The wearer of a walking exoskeleton has no feeling below the waist and leans against a rigid metal band for two hours at a time; this part keeps that metal off the skin. Heights are from the hip axes. The band's inside is a flat back 118 mm behind the axes, with 64 mm corners into two sides 406 mm apart, and is 88 mm high from 72 up. In the middle of the back a plate runs from −12 to 295 mm, about 200 mm wide at the top, with windows and four flush screw heads. Hip plates on the insides of the sides reach 42 mm behind the axes. Sweat must be able to dry, and the part has to come off for washing. We need 120 a year.

Skin without feeling needs thickness, air and no edges. Spacer fabric 12 mm thick gives the first two: it springs back, and air passes through it.

The outline deals with the edges. In the middle the pad runs from about −25 to 352 mm, so it passes the plate by 13 mm below and 57 mm above, and it bridges windows and screw heads. This full height is kept over about 190 mm and then falls in a smooth curve to some 256 mm at the sides, where only the band has to be covered. At each end the lower edge rises to 68 mm, which blunts the pad's corners, and even there it ends 4 mm below the band. If it ran 20 mm higher along the sides, it would leave up to 16 mm of the band's lower edge bare over the last 19 mm or so at each end.

The pad is about 450 mm long at mid-thickness. It follows the back and both corners and ends just before the straight sides, some 16 mm behind the hip plates.

It is cut flat and then set over a form with 52 mm corners, which are the band's 64 mm less the pad's own thickness. Forced round them flat, the fabric would wrinkle on the inside, and a wrinkle is itself a pressure point.

Loop tape sewn to its back, which is not drawn, holds it to hook tape on the band and the plate, so it peels off for washing.

The part in build123d (millimetres):

```python
"""Back pad."""

import math
from build123d import *

HIP_X = 209  # middle to the inner face of the hip case
LINK_LAND = -6
BAND_R = 64
BAND_FRONT = -34
BAND_BACK = 118
BAND_X = HIP_X + LINK_LAND
BELT_FRONT = -135
BELT_CORNER = 122
BELT_SLOPE = 35
BELT_FRONT_R = 60
BELT_SIDE_R = 30
BACK_PAD_T = 12
PAD_T = 4
WEB_T = 1.5
HOLDER_T = 3
HOLDER_KINK = 18
CUFFS = {"upper": dict(width=169, half=85, outer=50, inner=42, buckle=107), "lower": dict(width=143, half=66, outer=40, inner=33, buckle=90)}
CALF_X = (13, 134)
CALF_Y = (-64, 72)
CALF_R = 44
SHIN_CUSHION_T = 8


def polar(r, angle):
    return r * math.cos(math.radians(angle)), r * math.sin(math.radians(angle))


def slope(angle):
    return math.tan(math.radians(angle))


def legs(corners):
    """A path through corners (x, y, radius), as straights and arcs: (x, y, heading, length, curvature)."""
    out, here = [], corners[0][:2]
    for a, b, c in zip(corners, corners[1:], [*corners[2:], None]):
        heading = math.atan2(b[1] - a[1], b[0] - a[0])
        bend = math.remainder(math.atan2(c[1] - b[1], c[0] - b[0]) - heading, math.tau) if c and len(b) > 2 else 0
        back = b[2] * math.tan(abs(bend) / 2) if bend else 0
        start = (b[0] - back * math.cos(heading), b[1] - back * math.sin(heading))
        if math.dist(here, start) > 1e-6:
            out.append((*here, heading, math.dist(here, start), 0))
        here = start
        if back:
            out.append((*start, heading, abs(bend) * b[2], math.copysign(1 / b[2], bend)))
            here = (b[0] + back * math.cos(heading + bend), b[1] + back * math.sin(heading + bend))
    return out


def length(path):
    return sum(leg[3] for leg in path)


def along(path, s, left=0):
    """The place and heading at the distance s along a path, so far to its left."""
    for k, (x, y, heading, run, curve) in enumerate(path):
        if s <= run or k == len(path) - 1:
            break
        s -= run
    to = heading + curve * s
    if curve:
        x, y = x + (math.sin(to) - math.sin(heading)) / curve, y - (math.cos(to) - math.cos(heading)) / curve
    else:
        x, y = x + s * math.cos(to), y + s * math.sin(to)
    return x - left * math.sin(to), y + left * math.cos(to), to


def trimmed(path, cut, end=None):
    """The path, shorter by cut at each end, or from cut up to the distance end."""
    out, s = [], 0
    for leg in path:
        a, b = max(s, cut), min(s + leg[3], end or length(path) - cut)
        if b > a:
            out.append((*along(path, a), b - a, leg[4]))
        s += leg[3]
    return out


def pad_edges(path, rows):
    """(distance, lower edge, upper edge) at even steps; rows are (share of the length, lower, upper), blended."""
    count = round(length(path) / 5)
    raw = []
    for k in range(count + 1):
        a, b = next((a, b) for a, b in zip(rows, rows[1:]) if k / count <= b[0])
        raw.append([u + (v - u) * (k / count - a[0]) / (b[0] - a[0]) for u, v in zip(a[1:], b[1:])])
    for _ in range(3):
        raw = [raw[0], *([(u + 2 * v + w) / 4 for u, v, w in zip(*three)] for three in zip(raw, raw[1:], raw[2:])), raw[-1]]
    return [(k * length(path) / count, *edge) for k, edge in enumerate(raw)]


def both_ways(rows):
    return rows + [(1 - f, low, high) for f, low, high in rows[::-1]]


def pad(path, t, rows):
    """A flat-cut pad, wrapped along a path."""
    stations = pad_edges(path, rows)
    rails = [[Vector(*along(path, row[0], left)[:2], row[edge]) for row in stations] for left, edge in ((t / 2, 1), (-t / 2, 1), (-t / 2, 2), (t / 2, 2))]
    curves = [Edge.make_spline(rail, parameters=[row[0] for row in stations]) for rail in rails]
    skin = [Face.make_surface_from_curves(a, b) for a, b in zip(curves, curves[1:] + curves[:1])]
    ends = [Face(Wire.make_polygon([rail[k] for rail in rails])) for k in (0, -1)]
    with BuildPart() as piece:
        add(Solid(Shell(skin + ends)).fix())
    return piece.part


def band_path(out):
    """Round the back from the right side to the left, so far outside the band's inner face."""
    x, y, r = BAND_X + out, BAND_BACK + out, BAND_R + out
    return legs([(-x, BAND_FRONT), (-x, y, r), (x, y, r), (x, BAND_FRONT)])


def cuff_corners(kind, inset):
    """Front outer, front inner, rear inner and rear outer corner of a thigh strap."""
    c = CUFFS[kind]
    x, w, h = (c["half"] - HOLDER_KINK + inset) * slope(30) - WEB_T / 2, c["width"] - inset, c["half"] - inset
    return [(x, h, c["outer"] - inset), (w, h, c["inner"] - inset), (w, -h, c["half"] - inset), (x, -h, c["outer"] - inset)]


def cuff_pad_path(kind):
    """It is sewn to the strap behind the leg only; its front is a free tongue under the buckle."""
    corners, x = cuff_corners(kind, (WEB_T + PAD_T) / 2), HOLDER_T + PAD_T / 2
    y = corners[0][1] - (corners[0][0] - x) / slope(30)
    return legs([(x, 2), (x, y, 25), *corners, (x, -y, 25), (x, -2)])


def calf_corners(inset, ahead=0):
    (x0, x1), (y0, y1), i = CALF_X, CALF_Y, inset
    return [(x1 - i, y1 - i + ahead, CALF_R - i), (x0 + i, y1 - i + ahead, CALF_R - i), (x0 + i, y0 + i, 60 - i), (x1 - i, y0 + i, 30 - i)]


def shin_pad_path():
    a, b, c, d = calf_corners((WEB_T + PAD_T) / 2)
    return legs([(90, d[1]), d, a, b, c, (86, c[1])])


def shin_front(inset, cut):
    a, b = calf_corners(inset)[:2]
    return trimmed(legs([(a[0], 0), a, b, (b[0], 0)]), cut)


def belly_path():
    i = (WEB_T + PAD_T) / 2
    x, y = BELT_CORNER - i * slope(BELT_SLOPE / 2), BELT_FRONT + i
    dx, dy = polar(30, BELT_SLOPE)
    return legs([(-x - dx, y + dy), (-x, y, BELT_FRONT_R - i), (x, y, BELT_FRONT_R - i), (x + dx, y + dy)])


def wing_path():
    i = (WEB_T + PAD_T) / 2
    y = i * slope((90 - BELT_SLOPE) / 2)
    dx, dy = polar(26, BELT_SLOPE)
    return legs([(-i, y + 24), (-i, y, BELT_SIDE_R - i), (-i - dx, y - dy)])


THIGH_PAD_ROWS = both_ways([(0, -14, 50), (0.03, -24, 60), (0.1, -26, 60), (0.42, -56, 22), (0.49, -56, 21)])
PADS = {  # path, thickness, and edges along the length
    "back": (trimmed(band_path(-BACK_PAD_T / 2), 92), BACK_PAD_T,
             both_ways([(0, 68, 288), (0.03, 52, 302), (0.14, 46, 302), (0.17, 38, 296), (0.22, 18, 338), (0.29, -25, 350), (0.49, -25, 352)])),  # even its corners end 4 below the band
    "belly": (belly_path(), PAD_T, both_ways([(0, 122, 246), (0.04, 102, 266), (0.49, 98, 268)])),
    "wing": (wing_path(), PAD_T, both_ways([(0, -25, 25), (0.15, -33, 33), (0.49, -33, 33)])),
    "left thigh": (cuff_pad_path("upper"), PAD_T, THIGH_PAD_ROWS),
    "right thigh": (cuff_pad_path("upper"), PAD_T, [(f, -high, -low) for f, low, high in THIGH_PAD_ROWS]),
    "lower thigh": (cuff_pad_path("lower"), PAD_T, both_ways([(0, -20, 20), (0.04, -28, 28), (0.14, -38, 38), (0.3, -38, 38), (0.49, -30, 30)])),
    "tibia": (shin_front((WEB_T + SHIN_CUSHION_T) / 2 + PAD_T, 18), SHIN_CUSHION_T, both_ways([(0, -16, 16), (0.08, -28, 28), (0.35, -45, 45), (0.49, -45, 45)])),
    "shin": (shin_pad_path(), PAD_T, [(0, -20, 20), (0.04, -28, 28), (0.22, -30, 30), (0.4, -52, 52), (0.56, -52, 52), (0.74, -30, 30), (0.96, -28, 28), (1, -20, 20)])}
name = "back"

result = pad(*PADS[name])
```
